On a camera gimbal the roll motor hangs from a horizontal bar, and this part joins them. Take the roll axis and the motor's flat back face as datum.

- The motor's back is 26 mm across, with four M2.5 threads on a 21 mm circle at 45°. In its middle a 14 mm clip and the hollow shaft's end stand out 2.4 mm, and leads pass through there.
- The bar's end, 12 mm high and 24 mm wide, lies in the same plane, centred 31 mm above the axis, with two M4 threads 12 mm apart side by side.
- A 36 x 40 mm driver case is to sit on the far side, centred 31 mm below the axis, on two M2.5 screws 29 mm apart.

Motor and camera weigh about 2 kg, centred 140 mm ahead, so a 2 g landing bends the joint with 5.5 N m. One per gimbal makes 3,000 a year.

Motor and bar end in one plane, so a flat plate joins them directly. It is laser-cut from 6 mm aluminium and drilled in soft jaws, which needs no casting die at this volume.

The plate is 74 x 36 mm and reaches equally far above and below the axis: the upper half takes the bar, the lower half the driver case. The case overhangs the plate's edges, but both its screws find full thread.

Bending is worst just below the centres of the motor's upper screws, 6 mm above the axis, where the centre hole and the screws' recesses leave 19.6 mm of the width. Counting only that metal, the section modulus is about 118 mm³, and 5.5 N m gives 47 MPa. At the bar the same moment acts over half its 12 mm height, so the two M4 screws share about 900 N.

A 14.5 mm centre hole clears the clip and passes the leads. The motor's screw heads sink 2.8 mm into counterbores.

The model, in CadQuery:

```python
"""Roll mount. The roll axis is z, the motor's back lies on z = 0, and -x points up."""

import cadquery as cq

SIDES = (-1, 1)
CLEAR = {2.5: 2.7, 3: 3.2, 4: 4.1}

DRIVE_HOLE_D = 14.5
DRIVE_SCREW_R = 10.5
CASE_OFFSET = 31
CASE_SCREW_Y = 14.5
BOOM_H = 12
BOOM_UP = 31
BOOM_END_Y = 6
MOUNT_T, MOUNT_HALF = 6, 18

CASE_FIXINGS = [(CASE_OFFSET, s * CASE_SCREW_Y) for s in SIDES]
COUNTERBORE = (5, 2.8)
MOUNT_SCREWS = [(-BOOM_UP, s * BOOM_END_Y) for s in SIDES]

# Threads stand at their major diameter.
result = (
    cq.Workplane("XY")
    .box(2 * BOOM_UP + BOOM_H, 2 * MOUNT_HALF, MOUNT_T, centered=(True, True, False))
    .edges("|Z")
    .fillet(5)
    .faces(">Z")
    .workplane(origin=(0, 0, MOUNT_T))
    .hole(DRIVE_HOLE_D)
    .polarArray(DRIVE_SCREW_R, 45, 360, 4)
    .cboreHole(CLEAR[2.5], *COUNTERBORE)
    .pushPoints(CASE_FIXINGS)
    .hole(2.5)
    .pushPoints(MOUNT_SCREWS)
    .hole(CLEAR[4])
)
```
